This part closes the top of a lift's fixed mast and is the last stop if the lift overruns upward. Take the mast's axis as datum.

The mast is a steel box, 100 mm in x and 140 in y, with four M5 threads in its end at x ±25, y ±65. A push tube 65 mm across runs up and down through the middle. A guide block climbs each x side of the mast, between 49 and 89 mm from the axis. Each must meet a polyurethane pad, 14 × 46 mm, centred at x ±80 under your part.

A hollow column slides past outside: keep within ±89 in x and ±92 in y, and out of the corners where both exceed 75. At full motor force the blocks push up with 6.9 kN together. Inside a cabinet, lightly greased. 200 a year.

One flat plate does all three jobs, so it is laser-cut from 12 mm S235 and zinc-plated. Only the four screw holes are drilled: at 5.5 mm they are under half the thickness, too small to laser cleanly.

It measures 174 × 148 mm. The 174 carries two ears out over the blocks, to the pads' outer edges at 87 mm, and leaves 2 mm to the column. Corners of R20 widen the gap to the column's corners, which would otherwise be 1 mm.

The middle hole is 68 mm, 1.5 mm a side round the push tube: enough to pass it freely, and close enough to catch it if it strays.

Thickness comes from the overrun. Each ear takes 3.45 kN, 55 mm outside the screws, which is 190 N m across the plate. The weakest section runs through the big hole, where 80 mm of width is left: 190,000 / (80 × 12² / 6) = 99 MPa. At 8 mm it would be 220 MPa, close to yield. The four screws have 5.5 mm clearance holes and share the 6.9 kN at about 1.7 kN each. Prying adds about as much again: the ears would bend the plate's middle down by 0.02 mm between the screws, but there it bears on the mast. That makes some 3.5 kN a screw, and an M5 of class 8.8 bears 8 kN.

The part in build123d (millimetres):

```python
"""Mast cap. Guides the push tube; its ears stop the blocks at the top."""

from build123d import *

CLEARANCE = {3: 3.4, 4: 4.5, 5: 5.5, 6: 6.6, 8: 9, 10: 11}
MAST_W = 100
MAST_D = 140
MAST_WALL = 10
MAST_CAP_T = 12
RAIL_SEAT = 1
SLIDER_H = 40
RAIL_X = MAST_W / 2 - RAIL_SEAT
PUSH_D = 65


def corners_of(width, length, z=0):
    return [Pos(x * width / 2, y * length / 2, z) for x in (-1, 1) for y in (-1, 1)]


MAST_CAP_SCREWS = corners_of(50, MAST_D - MAST_WALL)

with BuildPart() as cap:
    with BuildSketch():
        RectangleRounded(2 * (RAIL_X + SLIDER_H - 2), MAST_D + 8, 20)
        Circle(PUSH_D / 2 + 1.5, mode=Mode.SUBTRACT)
        with Locations(*MAST_CAP_SCREWS):
            Circle(CLEARANCE[5] / 2, mode=Mode.SUBTRACT)
    extrude(amount=MAST_CAP_T)

result = cap.part
```
